A laser cutter's welded cabinet has four cross members: front and rear, at the foot and above the doors. The two at the front carry a pair of doors.

- Fits between side skins 1,397 mm apart. Positions below run from the middle of that width and from the outer face of the 1.5 mm skin, which lies against the member.
- Door pins, 6 mm, pressed in upright: 551 mm to each side, 10 mm deep.
- An upright M5 screw for the centre strip between the doors: 8 mm to the left, 33 mm deep.
- Side members and posts are welded to it; the posts stand 580 mm from the middle.
- Worst load: a pallet truck under a lower member, forks 540 mm over both, with 564 N down at each post.
- Indoor workshop use.
- 1,200 a year.

The fork load decides the section. Each post acts 580 − 270 = 310 mm outside the forks, so the member bends with 564 x 0.31 = 175 N m all the way between them.

Square tube of 40 x 40 x 2 in S235 has a section modulus of about 2,960 mm³ where the M5 position is drilled through both walls. That gives 59 MPa, well below the 235 MPa yield. Its flat faces also suit skins and butt welds.

It is sawn to 1,397 mm and drilled in a jig. The 6 mm holes pass both walls, so each pin is held at two heights 38 mm apart. A 2 mm wall is too thin for an M5 thread, so that hole is 7 mm, for a rivet nut.

All four members are drilled alike. The rear ones don't need the holes, but one piece and one jig serve every position. Powder coating follows welding.

The model, in FreeCAD:

```python
"""Long tube, along x with z up. The origin is the middle of the tube; the skin's outer face, from which depths are given, lies at y = -21.5."""

import FreeCAD as App
import Part
from FreeCAD import Vector

RIVET_NUT = {3: (5, 7, 3.7), 4: (6, 8.5, 4.5), 5: (7, 9.5, 5.5), 6: (9, 11, 6.5), 8: (11, 13, 8.5)}  # flush rivet nuts: hole, length as set, thread
HALF = 700
T = 1.5
INNER = HALF - T
TUBE, WALL = 40, 2  # frame tube
GAP = 2
FRONT_DOOR_W = 564
PIVOT_IN = 14
PIVOT_DEEP = 10
PIN = 6
FRONT_EDGE = FRONT_DOOR_W + GAP / 2
MULLION_OFF = 8
MULLION_SCREW = 33
SIDES = (-1, 1)


def grid(w, h, centre=(0, 0)):
    """The corners of a hole pattern; two points if w or h is 0."""
    return sorted({(centre[0] + i * w / 2, centre[1] + j * h / 2) for i in SIDES for j in SIDES})


def rounded_bar(length, w, h, radius):
    """A bar along x, centred on the origin, with its long edges rounded."""
    bar = Part.makeBox(length, w, h, Vector(-length / 2, -w / 2, -h / 2))
    return bar.makeFillet(radius, [e for e in bar.Edges if abs(e.Length - length) < 1e-6])


def box_section(length, w, h, wall):
    outer = rounded_bar(length, w, h, 2 * wall)
    return outer.cut(rounded_bar(length, w - 2 * wall, h - 2 * wall, wall))


def hole(x, y, radius):
    """A cutter along z, through both walls of the tube."""
    return Part.makeCylinder(radius, 2 * TUBE, Vector(x, y, -TUBE))


length = 2 * INNER
seam = 0
edge = FRONT_EDGE

skin = -TUBE / 2 - T
tube = box_section(length, TUBE, TUBE, WALL)
holes = [hole(x, y, PIN / 2) for x, y in grid(2 * (edge - PIVOT_IN), 0, (seam, skin + PIVOT_DEEP))]
holes.append(hole(seam - MULLION_OFF, skin + MULLION_SCREW, RIVET_NUT[5][0] / 2))

result = tube.cut(holes)
Part.show(result)
```
